A servo reads its own angle with a potentiometer under the output gear. We need the small piece that joins the two, and any play in it shows up as an error in the angle.

Datum: its lower face, on the common axis. From below comes the potentiometer's steel shaft, 2.5 mm diameter, with a flat 0.75 mm from the axis over its last 2.8 mm and a 0.2 mm chamfer all round its end. Above is a blind socket in the gear, 2.9 mm deep: a hexagon 4.2 mm across flats, with one corner cut off square 1.7 mm from the axis, narrowing 0.3° a side with depth. Flat and cut corner face the same way, and wrong assembly must be impossible.

Torque is only the potentiometer's friction. The piece is pushed in by hand tool and the shaft follows blind, so it has to find its own way. Both neighbours vary by a few hundredths. Quantity: 10,000 a year.

Hardly any torque, but no play allowed, between two parts that vary: that suits a slightly springy plastic. Acetal is moulded in one shot with a core pin through it.

The body repeats the socket's hexagon with its cut corner, so it enters at one angle only, and is 2.8 long in the 2.9 socket. The hexagon alone would also go in upside down, which would leave the shaft without its cone. A rim under the body's lower face, which stays the datum, prevents that: it is 5.2 in diameter, and the socket only 4.85 over its corners. The rim is 0.2 thick, with the 2.9 mouth carried straight through it; 0.4 is free there, so 0.2 remains. The remaining corners are rounded to 4.5 diameter, so they stay clear of the socket.

A plain fit would be either loose or too tight. Small round ribs stand 0.09 proud instead, on four of the flats and on the cut corner, and crush by 0.04 to 0.05 as the piece goes in. Three more do the same in the bore: two on the flat, one opposite. Above the mouth, the wall is at least 2.05 - 1.3 = 0.75 up to the chamfer, which thins it to 0.45 at the upper edge.

The ribs can only do their work if nothing else touches. 2.5 further in, the socket is 2.5 x tan 0.3° = 0.013 a side smaller than at its mouth, so a body as big as the mouth would bind on whole flats. The hexagon is therefore 4.1 across flats and 1.65 at the cut corner, which leaves 0.05 a side at the mouth and 0.037 further in. The bore is 2.6, and 0.8 at its flat, so it clears the shaft by 0.05 a side.

A rib in the middle of its face has no lever, and only friction would stop the piece turning: until the ends of the cut corner touched, 1.24 from its middle, it could turn 0.037 / 1.24 = 0.03 rad, or 1.7°, each way. So the cut corner has two ribs, 0.8 either side of its middle.

The upper edge has a 0.3 chamfer and the outer ribs stop 0.4 short of it, so the hexagon is guided before it grips. A cone just above the rim, 2.9 wide at its foot, catches the shaft, and the chamfer on the shaft's end leads its flat past the ribs.

The part in CadQuery (millimetres):

```python
"""Sensor coupling. The crush ribs on its hexagon and in its flatted hole are there to take out play."""

import math
import cadquery as cq

CRUSH, CRUSH_R = 0.04, 0.3  # moulded ribs that give by this much, and so take up a moulding's scatter
SLIP = 0.05  # clearance a side of body and bore, so that only the ribs touch
SOCKET_AF = 4.2
SOCKET_KEY = 1.7
POT_SHAFT_D = 2.5
POT_FLAT = 0.75
COUPLING_D = 4.5
COUPLING_L = 2.8
KEY_RIB_Y = 0.8  # the cut corner's two ribs, from its middle
RIM_D, RIM_T = 5.2, 0.2  # wider than the socket, so that the coupling can't go in upside down


def keyed_hexagon():
    """One corner is cut off, so that the coupling goes into the output gear at one angle only."""
    corner = cq.Workplane("XY", origin=(SOCKET_KEY - SLIP, 0, 0)).box(
        SOCKET_AF, SOCKET_AF, COUPLING_L, centered=(False, True, False)
    )
    return (
        cq.Workplane("XY")
        .polygon(6, (SOCKET_AF - 2 * SLIP) / math.cos(math.radians(30)))
        .extrude(COUPLING_L)
        .cut(corner)
    )


def flatted(d):
    """Section of the hole for the potentiometer's shaft, clear of its flat."""
    return (
        cq.Sketch()
        .circle(d / 2)
        .push([(POT_FLAT + SLIP + d / 2, 0)])
        .rect(d, d, mode="s")
        .reset()
    )


coupling = (
    keyed_hexagon()
    .faces(">Z")
    .edges()
    .chamfer(0.3)
    .intersect(cq.Workplane("XY").circle(COUPLING_D / 2).extrude(COUPLING_L))
)

ribs = (
    cq.Workplane("XY")
    .polarArray(SOCKET_AF / 2 + CRUSH - CRUSH_R, 90, 180, 4)
    .circle(CRUSH_R)
    .extrude(COUPLING_L - 0.4)
)
# two ribs on the cut corner, set apart to keep the coupling from turning
key_rib_x = SOCKET_KEY + CRUSH - CRUSH_R
key_ribs = (
    cq.Workplane("XY")
    .pushPoints([(key_rib_x, KEY_RIB_Y), (key_rib_x, -KEY_RIB_Y)])
    .circle(CRUSH_R)
    .extrude(COUPLING_L - 0.4)
)
coupling = coupling.union(ribs).union(key_ribs)

# two ribs on the flat, one opposite
flat_rib_x = POT_FLAT + CRUSH_R - CRUSH
bore = (
    flatted(POT_SHAFT_D + 2 * SLIP)
    .push(
        [
            (-(POT_SHAFT_D / 2 + CRUSH_R - CRUSH), 0),
            (flat_rib_x, POT_SHAFT_D / 4),
            (flat_rib_x, -POT_SHAFT_D / 4),
        ]
    )
    .circle(CRUSH_R, mode="s")
    .reset()
)
coupling = coupling.cut(cq.Workplane("XY").placeSketch(bore).extrude(COUPLING_L))
mouth = cq.Solid.makeCone(POT_SHAFT_D / 2 + 0.2, POT_SHAFT_D / 2 - 0.1, 0.3)
coupling = coupling.cut(cq.Workplane(obj=mouth))

# rim under the socket, with the cone's mouth carried through it
rim = (
    cq.Workplane("XY")
    .circle(RIM_D / 2)
    .circle(POT_SHAFT_D / 2 + 0.2)
    .extrude(-RIM_T)
)

result = coupling.union(rim)
```
